Torch holders bolt to this flange at the end of a welding robot's wrist. Datum: the front face of the wrist bearing, z outward.
- The hollow gear wheel behind has a 50 mm journal that stands 2 mm out of the bearing, a 40 mm bore and eight M2.5 threads on a 45 mm circle. The bearing's inner ring must be clamped.
- Tool face at z = 12: spigot 55 mm across and 2 mm high, six M4 on a 62 mm circle from 0°, and a 4 mm pin on it at −90°.
- A fixed ring round the bearing has a 61 mm bore and ends at z = 3. Its screw heads stand to z = 6 outside radius 36.2.
- A standing sleeve, 39.2 mm across, passes through to z = 14.
- A 4 mm gauge pin enters the rim at 90°, z = 8.
- Load: 6 kg, 22 N m of torque.

It is nearly all round, so it is turned from 42CrMo4 tube, then drilled, tapped and blackened. Steel suits the M4 threads, which have only 1.5 mm of metal between them and the rim.

The rear hub, 54.8 mm across, presses on the bearing's inner ring. Inside it the flange fits over the journal, and its inner web stays 0.3 mm off the wheel's end, so the eight screws clamp the ring and nothing else. With about 1.5 kN each and friction of 0.12, they hold 8 × 1,500 × 0.12 × 0.026 = 37 N m, against 22.

Their heads sit in a 50 mm counterbore, below the tool face. The web's 40 mm bore clears the sleeve. The rim is 69 mm across, which passes inside the fixed screw heads, and it starts 1 mm in front of the fixed ring. It is 8 mm thick where the M4 threads run through.

CAD program (CadQuery, mm):

```python
"""Tool flange. The wrist bearing's front face, the brief's datum, lies at z = 73 here."""

import math
import cadquery as cq

FLANGE_X = 85
PIN_GRIP = 0.02
DOWEL = (4, 10)
TIGHT_DOWEL = DOWEL[0] - PIN_GRIP
CLEAR = {2.5: 2.9, 3: 3.4, 4: 4.5, 5: 5.5, 6: 6.6, 8: 9, 10: 11}
J6_JOURNAL_END, J6_SCREW_SEAT = 75, 80
TOOL_FLANGE_PROFILE = [(25.3, 73), (27.4, 73), (27.4, 77), (34.5, 77), (34.5, 84.5), (34, FLANGE_X), (27.49, FLANGE_X), (27.49, 86.6), (27.1, 87), (25, 87), (25, J6_SCREW_SEAT), (20, J6_SCREW_SEAT),
                       (20, 75.3), (25.01, 75.3), (25.01, 73.3)]
J6_WHEEL_RING = (45, 8, 0)
TOOL_RING = (62, 6, 0)
GAUGE_PIN, GAUGE_DEPTH = 4, 4
FLANGE_GAUGE = (34.5, 0, 81)


def top(z, x=0, y=0):
    return cq.Workplane("XY", origin=(x, y, z))


def ream_drill(d):
    return round(d - (0.1 if d < 5 else 0.2), 1)


TOOL_DOWEL = (0, -TOOL_RING[0] / 2)

# hollow-wrist face: registers of 55 and 50, six M4 and a dowel of 4
flange = (
    cq.Workplane("XZ")
    .polyline(TOOL_FLANGE_PROFILE)
    .close()
    .revolve(360, (0, 0, 0), (0, 1, 0))
    .copyWorkplane(top(FLANGE_X))
    .polarArray(TOOL_RING[0] / 2, TOOL_RING[2], 360, TOOL_RING[1])
    .hole(4, 8)
    .copyWorkplane(top(FLANGE_X))
    .pushPoints([TOOL_DOWEL])
    .hole(TIGHT_DOWEL, 8)
    .copyWorkplane(top(J6_SCREW_SEAT))
    .polarArray(J6_WHEEL_RING[0] / 2, J6_WHEEL_RING[2], 360, J6_WHEEL_RING[1])
    .hole(CLEAR[2.5], J6_SCREW_SEAT - J6_JOURNAL_END)
)

gauge_y, gauge_x, gauge_z = FLANGE_GAUGE
gauge_tip = GAUGE_DEPTH + ream_drill(GAUGE_PIN) / 2 * math.tan(math.radians(20))
gauge_hole = (
    cq.Workplane("XY", origin=(gauge_x, gauge_y, gauge_z))
    .polyline([(0, 0), (GAUGE_PIN / 2, 0), (GAUGE_PIN / 2, -GAUGE_DEPTH), (0, -gauge_tip)])
    .close()
    .revolve(360, (0, 0, 0), (0, 1, 0))
)

result = flange.cut(gauge_hole)
```
